- Carries the swinging die of a rod shear on the fixed die, and sets the gap between them.
- Datum: floor of a recess in the fixed die's front, Ø28 and 6 mm deep, with a 0.76 mm corner radius. Nothing may stand out of the recess.
- From the floor back: fixed die, bore Ø20, 18 mm long; swinging die, bore Ø20, 15 mm thick, with 0.06 mm total end play; hardened thrust washer, bore 16.5, 6 mm thick; M16 nut, 14.8 mm high.
- The pivot stays fixed in the front die while the rear one turns 10° on it.
- Radial load 25 kN at the middle of the swinging die. The cut also pushes the dies apart.
- The nut is tightened to about 80 N·m, with access to the front for holding.
- Steam at 134 °C, oiled before each cycle.
- 300 a year.

End play must not depend on how hard the nut is pulled up. The nut therefore clamps the thrust washer on a shoulder 33.06 mm behind the head, which is 0.06 mm more than the two dies.

The front seat is Ø20.03 for a press fit, and the journal is Ø19.96 to run free. Between them a grinding relief of Ø19.4 is the weak section: 25 kN × 9 mm over 717 mm³ gives about 315 MPa. Tempered 420 bar yields at 600 MPa, so it serves for the core. The journal is induction hardened to 50 HRC against wear, and the thread stays soft.

The head is Ø27 and 6 mm thick, so it sits flush, and its 0.5 mm chamfer clears the recess radius. Three 3.2 mm holes take a pin spanner. The M16 tail is 24 mm long and shows about 3 mm beyond the nut.

CAD program (CadQuery, mm):

```python
"""Pivot. Tight in the fixed die (the block), free in the swinging die (the arm). The nut clamps the thrust washer on its shoulder, while a pin spanner holds the head."""

import cadquery as cq

EDGE = 0.5
PRESS, RUN = 0.03, 0.04  # a shaft is so much over its hole, or under it
BLOCK_T = 24
PIVOT_HEAD_D = 27
PIVOT_D = 20
PIVOT_HEAD_T = 6
PIVOT_THREAD, PIVOT_THREAD_L, PIVOT_RELIEF_D, PIVOT_RELIEF_W = 16, 24, 13, 4  # M16
SPANNER_D, SPANNER_R, SPANNER_DEPTH, SPANNER_HOLES = 3.2, 8.3, 4, 3
DIE_GAP = 0.03  # on each side of the arm, fixed by the pivot's shoulder
UNDERCUT_W, UNDERCUT = 1.5, 0.3  # at ground shoulders
ARM_T = 15
SEAT_L = BLOCK_T - PIVOT_HEAD_T
JOURNAL_L = SEAT_L + ARM_T + 2 * DIE_GAP


def shank(part, *steps):
    """Turns a shank down from the part's lowest face in steps of (diameter, length)."""
    for d, length in steps:
        part = part.faces("<Z").workplane().circle(d / 2).extrude(length)
    return part


pivot = (
    cq.Workplane("XY")
    .circle(PIVOT_HEAD_D / 2)
    .extrude(PIVOT_HEAD_T)
    .faces("|Z")
    .edges()
    .chamfer(EDGE)
)
pivot = shank(
    pivot,
    (PIVOT_D - 2 * UNDERCUT, UNDERCUT_W),
    (PIVOT_D + PRESS, SEAT_L - 2 * UNDERCUT_W),
    (PIVOT_D - 2 * UNDERCUT, UNDERCUT_W),
    (PIVOT_D - RUN, JOURNAL_L - SEAT_L),
    (PIVOT_RELIEF_D, PIVOT_RELIEF_W),
    (PIVOT_THREAD, PIVOT_THREAD_L - PIVOT_RELIEF_W),
)
pivot = pivot.faces("<Z").edges().chamfer((PIVOT_THREAD - PIVOT_RELIEF_D) / 2)
pivot = (
    pivot.faces(">Z")
    .workplane()
    .polarArray(SPANNER_R, 0, 360, SPANNER_HOLES)
    .hole(SPANNER_D, SPANNER_DEPTH)
)

result = pivot
```
